- Rear housing of a three-pole adapter that hangs on live busbars and carries a breaker. Datum: x from the middle, y rearward from the adapter's front plane, z up from its lower end.
- Bars: upper edges at z 166.5, 106.5, 46.5; front faces at y 24.9; 12 to 30 mm wide, 10 mm thick. For 5 mm bars a spacer clips over each jaw, with a tongue below it that reaches back to y 47.3.
- Copper strips, 10 x 2.5 mm, at x -14, 0, 14, lie at y 20 to 22.5. Each contact is centred 6 mm below its bar's edge and pushes with 54 N; its ramp reaches 3.2 mm above that edge. A 3 mm hole, 14.5 mm above the contact's middle, takes a peg.
- Front cover: hooks at x ±24.1 (z 36, 78, 102) and ±18.6 (z 193.8); 3 mm screws from the rear at the strips' x, z 128, 68, 8.
- Latch: arms 3.6 mm thick at x ±23.25, on 6.3 mm pins at y 30.5, z 177. Its spring, 5 mm across, stands at x 14, z 171.3, from y 24.5 to 35.5. A release button 3.6 mm thick slides at x 23.25, z 190.1 to 197.7.
- Leads, 6.5 mm thick, leave forward at x -13, 0, 13, z 195.
- 200 N forward pull; 690 V; -25 to +55 °C; V0.
- Width 60 mm at most; 30,000 a year.

The base must insulate, hook over three bars and hold a steady spring load while warm. I mould it in PA6-GF30 V0; at 30,000 a year a mould with two slides is justified.

Each foot is 11 mm wide and hollow, with 2 mm walls and a 2.5 mm jaw at y 34.9. That leaves 0.4 mm between bar and housing. The mould's core reaches the jaw through the contact window, so the hook needs no slide. The jaw's mouth has a 12 degree ramp that squeezes the contact spring.

The strip's ramp needs a relief 10.4 mm wide at the foot's root. In an 11 mm foot only 0.3 mm would remain on each side. Shoulders widen the root to 14 mm and leave 1.8 mm.

At the first foot the left latch cheek overlaps this relief between x -19.2 and -17.5. I therefore cut the relief after the cheeks as well: x -19.2 to -8.8, z 165.5 to 170.5, back to y 25.4. If the cheek were left whole from y 24.5 back, the free strip would run up to 0.46 mm into it. Its contact would then stand only about 0.6 mm behind the housing's back instead of 1.2 mm, and a bar 0.2 mm too thin would get no contact pressure.

Partitions 1.6 mm thick stand 10 mm above the copper. Slots open to the rear take the latch, and sunk seats take the screw heads. End walls reach back to y 53, and side skirts above the top bar to y 44, to shield the bars.

The model, in CadQuery:

```python
"""Base."""

import math

import cadquery as cq

SIDES = (-1, 1)
DRAFT, WALL, PLAY = 0.5, 2, 0.2
LENGTH, HALF, DEPTH = 200, 27, 53
DECK, BACK = 8, 24.5  # the recessed front, and the back, which stands 0.4 off the bars
RIM, FLOOR, CEILING, SILL = DECK + WALL, BACK - WALL, LENGTH - WALL, 4.4
ROOM = 19.8  # half width of the room for the conductors
SEAM_Z, HEAD_Z, BROW_Z = 127, 165, (170, 177.5)
RIB_OUT = 23
BLIND_HOLES = ((-9.5, 136.3), (-9.5, 126.3), (-5.5, 8.3), (5.5, 8.3))  # x, z
NOTCH_PITCH, NOTCHES, FIRST_NOTCH = 6, 33, 4
KEYWAYS, KEY_NECK, KEY_HEAD, KEY_LENGTH = ((116, 2.5), (16, 5)), 3.2, 6.6, 9  # z and depth; for joining keys
SOCKETS, SOCKET_STEPS = ((18.5, 8), (18.5, 124)), ((5, 1.2), (2.2, 3))  # y, z; diameter, depth
HOOKS = ((24.1, 36, 10), (24.1, 78, 10), (24.1, 102, 12), (18.6, 193.8, 7))  # the cover's snaps: x, z, width
HOOK_T = 1.6
BARB = 0.9
EXITS = (-13, 0, 13)
EXIT_Z = 194.7
EXIT_D = 8.2
CLAMP_AT, CLAMP_ANGLE, CLAMP_GAP, CLAMP_HALF = cq.Vector(0, 4.5, 193.6), math.radians(12), 5.8, 2.5  # each lead is clamped between cover and base
CLAMP_WAY = cq.Vector(0, -math.cos(CLAMP_ANGLE), math.sin(CLAMP_ANGLE))
CLAMP_UP = cq.Vector(0, math.sin(CLAMP_ANGLE), math.cos(CLAMP_ANGLE))
BAR_PITCH = 60
BAR_T = 10
FIRST_BAR = 166.5
LANE, PARTITION = 14, 1.6  # pitch of the conductors, and the wall between them
POLES = [((k - 1) * LANE, FIRST_BAR - k * BAR_PITCH) for k in range(3)]  # x, and the bar's upper edge
FOOT_HALF, FOOT_TOP, FOOT_TOE, FOOT_Y, HEEL_Y = 5.5, 14.5, -9.5, 50.5, 47.5
SHOULDER_HALF, SHOULDER_TOP, SHOULDER_Y = 7, 8, 27.5  # the root of a foot is widened beside the strip's ramp
BAR_PLAY, JAW_T, JAW_LAND, JAW_TIP, JAW_WINDOW, LEAD_IN, JAW_CHAMFER = 0.4, 2.5, -2.5, -8, -16, 1.5, 0.4
BAR_Y = BACK + BAR_PLAY
JAW_Y = BAR_Y + BAR_T
STRIP_W = 10
CONTACT_DROP = 6
CONTACTS = [(x, 0, z - CONTACT_DROP) for x, z in POLES]
PEG_Z = 14.5
PEG_D = 3
TIE_D = 3
TIE_DROP = 32.5
TIE_SEAT = 21
TIES = [(x, TIE_SEAT, z - TIE_DROP) for x, _, z in CONTACTS]
PIVOT_Y, PIVOT_Z, PIVOT_D, NECK_D = 30.5, 177, 6.5, 5.2
SLOT_IN, SLOT_OUT, SLOT_FLOOR, CHEEK_X = 21.1, 25.4, 11.5, LANE - FOOT_HALF
LATCH_X = (SLOT_IN + SLOT_OUT) / 2
YOKE_Y = 35.5
WINDOW_Z = 190
SHELF_Y = 16
SPRING_Z = 171.3
SPRING_PEG = 3.5
SPRING_SEAT = (LANE, BACK, SPRING_Z)


def block(xs, zs, y0, y1, angle=DRAFT):
    """A pad or pocket that spans xs and zs at y0 and narrows toward y1."""
    inset = abs(y1 - y0) * math.tan(math.radians(angle))
    (low, a), (high, b) = sorted([(y0, 0), (y1, inset)])
    width, height = xs[1] - xs[0], zs[1] - zs[0]
    wedge = cq.Solid.makeWedge(
        width - 2 * a, high - low, height - 2 * a,
        b - a, b - a, width - a - b, height - a - b,
        cq.Vector(xs[0] + a, low, zs[0] + a), cq.Vector(0, 0, 1),
    )
    return cq.Workplane(obj=wedge)


def both(tool):
    """The same shape on the right and on the left."""
    return tool.mirror("YZ", union=True)


def pair(xs, zs, y0, y1):
    """The same block on the right and on the left."""
    return both(block(xs, zs, y0, y1))


def profile(points, x0, x1):
    """An outline of (y, z) points, extruded from x0 to x1."""
    return cq.Workplane("YZ", origin=(x0, 0, 0)).polyline(points).close().extrude(x1 - x0)


def pins(places, way, d, taper=0):
    """Round pegs or holes from each place, along the vector way."""
    way = cq.Vector(*way)
    pegs = [
        cq.Workplane(cq.Plane(cq.Vector(*place), cq.Vector(0, 0, 1), way))
        .circle(d / 2)
        .extrude(way.Length, taper=taper)
        .val()
        for place in places
    ]
    return cq.Workplane(obj=cq.Compound.makeCompound(pegs))


def keyways(z, deep, rear):
    """A T-slot in each rear edge, for the key that joins a neighbour."""
    slots = cq.Workplane()
    for width, length, out in ((KEY_HEAD, WALL, 1), (KEY_NECK, KEY_LENGTH, 1), (KEY_HEAD, KEY_LENGTH, -deep / 2)):
        slots = slots.union(pair((HALF - deep, HALF + out), (z - width / 2, z + width / 2), rear, rear - length))
    return slots


def side_holes():
    """The base's sockets for side modules, and the bearing of a latch pin."""
    holes = cq.Workplane()
    for d, deep in SOCKET_STEPS:
        holes = holes.union(pins([(HALF, y, z) for y, z in SOCKETS], (-deep, 0, 0), d))
    for d, deep in ((PIVOT_D, WALL), (NECK_D, HALF - CHEEK_X)):
        holes = holes.union(pins([(HALF, PIVOT_Y, PIVOT_Z)], (-deep, 0, 0), d))
    return both(holes)


def tie_recesses():
    """Room for the heads of the cover's screws."""
    return pins(TIES, (0, BACK - TIE_SEAT, 0), 2 * TIE_D + PLAY, taper=-1)


def lead_in(face, tip):
    """Corners (y, z) of a jaw's mouth: a shallow ramp squeezes the contact spring, and a chamfer finds the bar."""
    return [(face, JAW_LAND), (face + LEAD_IN - JAW_CHAMFER, tip + JAW_CHAMFER), (face + LEAD_IN, tip)]


def jaw_room(y):
    """The contact window of a foot, with the room for the bar and the spacer's tongue behind it."""
    window = block((-FOOT_HALF, FOOT_HALF), (JAW_WINDOW, 0), FLOOR, y)
    return window.union(block((-FOOT_HALF, FOOT_HALF), (JAW_WINDOW, JAW_TIP), FLOOR, HEEL_Y))


slot_end, shelf = SEAM_Z + 1.7, WINDOW_Z - 1.7
base = block((-HALF, HALF), (0, LENGTH), FLOOR, 0).union(block((-HALF, HALF), (0, LENGTH), FLOOR, DEPTH))

# Seat of the cover, and the corner posts of the head
base = (
    base.cut(profile([(0, 0), (RIM, 0), (RIM, SEAM_Z), (DECK, SEAM_Z), (DECK, HEAD_Z), (0, HEAD_Z + 0.2)], -HALF, HALF))
    .cut(both(profile([(0, HEAD_Z), (DECK, HEAD_Z), (0, HEAD_Z + DECK)], 24.8, HALF)))
    .cut(both(profile([(0, HEAD_Z), (3, HEAD_Z), (0, HEAD_Z + 3)], 23.3, HALF)))
    .cut(block((-RIB_OUT - 0.3, RIB_OUT + 0.3), (SEAM_Z - 1, HEAD_Z), DECK, RIM))
    .cut(profile([(BACK, 6.6), (26.5, 6.5), (26.5, 4.2), (DEPTH, 3.9), (DEPTH, 196.4), (45, 196.2),
                  (44, FIRST_BAR + 0.5), (BACK, FIRST_BAR + PLAY)], -HALF, HALF))
    .cut(block((-SLOT_OUT, SLOT_OUT), (2.4, CEILING), BACK, DEPTH, -DRAFT))
    .union(block((-HALF + 0.1, HALF - 0.1), (119.5, 121.2), BACK, 29.7))
)

# Conductor channels and coring
base = (
    base.cut(block((-ROOM, ROOM), (SILL, CEILING), 0, FLOOR))
    .cut(pair((SLOT_IN, SLOT_OUT), (21, 111), RIM, FLOOR))
    .cut(pair((SLOT_IN, SLOT_OUT), (2.5, 125.5), RIM, RIM + 4))
)
for zs in ((2.5, 11), (112.5, 125.5)):
    base = base.cut(pair((SLOT_IN, RIB_OUT), zs, RIM, FLOOR))
base = base.union(
    pair(((LANE - PARTITION) / 2, (LANE + PARTITION) / 2), (SILL - 0.5, CEILING + 1), FLOOR, WALL + PLAY)
).cut(block((-LANE, LANE), (0, BROW_Z[1] + 3), 0, RIM))
for x, z in BLIND_HOLES:  # room for the cover's bosses
    base = base.cut(block((x - 4, x + 4), (z - 4, z + 3), RIM, RIM + 3.3))
base = (
    base.union(pair((STRIP_W / 2 + PLAY, LANE - STRIP_W / 2 - PLAY), (171, 177), FLOOR, FLOOR - 4))
    .union(pins([(x, FLOOR, z + PEG_Z) for x, _, z in CONTACTS], (0, -4.5, 0), PEG_D - 0.3, taper=3))
    .cut(pins([(x, 0, EXIT_Z) for x in EXITS], (0, WALL, 0), EXIT_D, taper=28))
)
rear, front = (CLAMP_AT + CLAMP_UP * (CLAMP_GAP / 2) + CLAMP_WAY * (side * CLAMP_HALF) for side in SIDES)
for x in EXITS:  # ribs that the leads are clamped against
    rib = block((x - 1.4, x + 1.4), (EXIT_Z, CEILING + 1), FLOOR, 0).intersect(
        profile([(rear.y, rear.z), (front.y, front.z), (0, CEILING + 1), (FLOOR, CEILING + 1), (FLOOR, rear.z - PLAY)],
                x - 2, x + 2)
    )
    base = base.union(rib)

# Hook feet over the contact windows
foot = block((-FOOT_HALF, FOOT_HALF), (FOOT_TOE, FOOT_TOP), FLOOR, FOOT_Y).union(
    block((-SHOULDER_HALF, SHOULDER_HALF), (0, SHOULDER_TOP), FLOOR, SHOULDER_Y)
)
ramp_room = block((-STRIP_W / 2 - PLAY, STRIP_W / 2 + PLAY), (-1, 4), FLOOR, BACK + 0.9)  # relief for the strip's ramp
foot_room = (
    jaw_room(JAW_Y)
    .union(profile([*lead_in(JAW_Y, JAW_TIP - PLAY), (JAW_Y, JAW_TIP - PLAY)], -FOOT_HALF, FOOT_HALF))
    .union(ramp_room)
    .union(block((WALL - FOOT_HALF, FOOT_HALF - WALL), (FOOT_TOE - 1, FOOT_TOP - WALL), FOOT_Y, JAW_Y + JAW_T))
    .union(block((WALL - FOOT_HALF, FOOT_HALF - WALL), (WALL, FOOT_TOP - WALL), FOOT_Y, BACK + 2.3))
)
for x, z in POLES:
    base = base.union(foot.translate((x, 0, z))).cut(foot_room.translate((x, 0, z)))

# Sunk seats for the cover's screws, and catches for its hooks
base = (
    base.union(pins([(x, FLOOR, z) for x, _, z in TIES], (0, TIE_SEAT - WALL - FLOOR, 0), 9.2, taper=DRAFT))
    .cut(tie_recesses())
    .cut(pins(TIES, (0, -WALL, 0), TIE_D + 0.4))
)
for x, z, width in HOOKS:
    zs, inner = (z - width / 2 - 0.3, z + width / 2 + 0.3), x - HOOK_T - BARB
    base = (
        base.union(pair((inner - 1.2, x + WALL), (zs[0] - 1.2, zs[1] + 1.2), FLOOR, FLOOR - WALL))
        .cut(pair((inner, x + 0.1), zs, FLOOR - WALL, FLOOR))
        .cut(pair((inner, x + BARB + 0.3), zs, BACK, FLOOR))
    )

# A latch slot on each side, open to the rear, with its release window in the head
base = base.cut(pair((SLOT_IN, SLOT_OUT), (slot_end, CEILING), BACK, SHELF_Y))
for zs, y in (((slot_end, shelf), SLOT_FLOOR), ((HEAD_Z + DECK, shelf), WALL), ((WINDOW_Z - PLAY, CEILING), 0)):
    base = base.cut(pair((SLOT_IN, SLOT_OUT), zs, BACK, y))
base = base.cut(pair((SLOT_IN, RIB_OUT + 0.5), (HEAD_Z + 2.5, shelf), BACK, WALL))

# Cheeks for the latch pins; the first foot is the left pair, and the spring stands between the right pair
base = (
    base.union(pair((ROOM, SLOT_IN), (FIRST_BAR + PLAY, CEILING + 1), BACK, YOKE_Y - 0.5))
    .union(pair((LANE + FOOT_HALF - WALL, SLOT_IN), (FIRST_BAR + PLAY, PIVOT_Z + 5), BACK, YOKE_Y - 0.5))
    .union(block((CHEEK_X, CHEEK_X + WALL), (FIRST_BAR + PLAY, PIVOT_Z + 5), BACK, YOKE_Y - 0.5))
    .union(block((CHEEK_X, SLOT_IN), (FIRST_BAR + PLAY, FIRST_BAR + 1.4), BACK, PIVOT_Y))
    .union(pins([SPRING_SEAT], (0, 4, 0), SPRING_PEG, taper=8))
    .cut(ramp_room.translate((POLES[0][0], 0, POLES[0][1])))  # the left cheek overlaps the first foot's relief
)

# Notches and sockets that join neighbours and side modules
for z, deep in KEYWAYS:
    base = base.cut(keyways(z, deep, BACK))
notches = (
    cq.Workplane("XY")
    .pushPoints([(side * HALF, RIM + 2, FIRST_NOTCH + NOTCH_PITCH * k) for side in SIDES for k in range(NOTCHES)])
    .box(0.8, 4, 3.6)
)
base = (
    base.cut(side_holes())
    .cut(both(profile([(BACK, 160), (BACK - 0.7, 157), (BACK - 0.7, 151), (BACK, 146)], LATCH_X, HALF)))
    .cut(notches)
)

# T-slots for an extension
base = (
    base.cut(pair((6, 12.3), (1.4, 3.2), RIM, FLOOR))
    .cut(pair((7.5, 10.8), (-1, 2), RIM, FLOOR))
    .cut(block((-4.6, 4.6), (-1, 2), RIM, FLOOR))
)

result = base
```
